- Upper skin of a cement-filled floor panel. It is squeezed when the panel bends, and spreads the load of castors.
- Below it: a 1.2 mm drawn steel pan with a flat rim 597 mm square, and 64 flat crowns, 12 mm across, on a 64 mm pitch. Rim and crowns are level, and the sheet is welded to them.
- Foamed cement fills the space between the crowns.
- Above it: a glued laminate covering, 1.5 mm thick.
- Plastic edge strips with mitred, square inner corners fit round its edge with 0.15 mm for glue.
- Load: 3.55 kN on a 25 mm square anywhere.
- The whole panel may weigh 16 kg; everything but this sheet comes to 11.9 kg.
- Shell coated after welding; indoors.
- Yearly need: 100,000.

Mass leaves 4.1 kg for this skin, which at 597 mm square allows steel up to about 1.4 mm. I use 0.8 mm DC01, 2.2 kg, because the sheet does not span alone: crowns hold it every 64 mm and cement backs it between them.

A 3.55 kN castor on 25 mm square presses at 5.7 MPa before the covering and sheet spread it. Whether the foamed core holds that without a dent must be tested.

The sheet is a plain blank from coil, with no holes or forms, so the covering has a flat bed and the cement cannot escape upwards. The blank starts larger and is cut to 597.05 mm square together with the pan's rim after welding, so the two are flush and the edge strips meet one straight steel edge. Corners of 2 mm radius stay clear of the strips' square inner corners. Steel also spot welds directly to the pan.

The part in CadQuery (millimetres):

```python
"""Top sheet."""

import cadquery as cq

GRID = 600
PANEL = GRID - 0.25  # mates with the next panel on the standard 600 mm access floor grid
TRIM_T = 1.2
GLUE = 0.15  # at the steel's edge, which sets the panel's size, and round the covering
TOP_T, SHEET_R = 0.8, 2
SHEET_W = PANEL - 2 * (TRIM_T + GLUE)

result = (
    cq.Workplane("XY")
    .rect(SHEET_W, SHEET_W)
    .extrude(TOP_T)
    .edges("|Z")
    .fillet(SHEET_R)
)
```
